- Cross-piece of a sprung drill holder. Two of them, one above the other, slide on two upright rods and carry one rock drill.
- Datum: midway between the rods, which are 20 mm thick and stand 224 mm apart.
- Bushes: bronze, 24 mm outside, 20 mm long, one on each rod. They need grease from the front.
- Springs of 46 mm outside diameter press on the upper piece round the rods; rubber buffers of 45 mm sit under the lower one.
- Side plates of the holder join it from 31 to 41 mm either side of the datum.
- Free depth: 32 mm ahead of the rods' plane, to the drill's body between the rods, and 32 mm behind. Straight ahead of each rod over 100 mm are open. The next holder is 330 mm away; beside each outer holder the side wall of the frame that carries the rods stands 145 mm from the datum.
- Worst load: 3.75 kN at each rod when a drill rod sticks.
- Hammering, dust; 480 a year.

The load comes in at the rods and leaves at the side plates, 71 mm further in. That makes 3,750 x 71 = 266 N m, and a section of 50 x 20 mm takes it at 80 MPa, low enough for mild steel that is hammered all day. The 20 mm thickness also houses the whole bush.

Length and width come from the springs: 270 x 50 mm gives each 46 mm coil a full seat, leaves 7 mm to the parts in front and behind, 60 mm to the next holder, and 10 mm from an outer holder to the frame's side wall.

I cut it from plate with 12 mm corners. Welding would pull finished bores out of line, so the two 24 mm holes are reamed together with the other cross-piece's once the holder is welded. From the front edge a 6 mm threaded hole runs at mid thickness into each bore for a grease nipple. The nipple stands 10.5 mm out of the edge, in the open space beside the drill's body, within reach with the drill in place.

The part in CadQuery (millimetres):

```python
"""Holder yoke."""

import cadquery as cq

SIDES = (-1, 1)
ROD_Y = 112
YOKE = (50, 270, 20)
BUSH_OD = 24

yoke = (
    cq.Workplane("XY")
    .box(*YOKE, centered=(True, True, False))
    .edges("|Z")
    .fillet(12)
    .faces(">Z")
    .workplane(origin=(0, 0, YOKE[2]))
    .pushPoints([(0, -ROD_Y), (0, ROD_Y)])
    .hole(BUSH_OD)
)

# for the grease nipples
nipples = (
    cq.Workplane("YZ")
    .pushPoints([(s * ROD_Y, YOKE[2] / 2) for s in SIDES])
    .circle(6 / 2)
    .extrude(-YOKE[0])
)

result = yoke.cut(nipples)
```
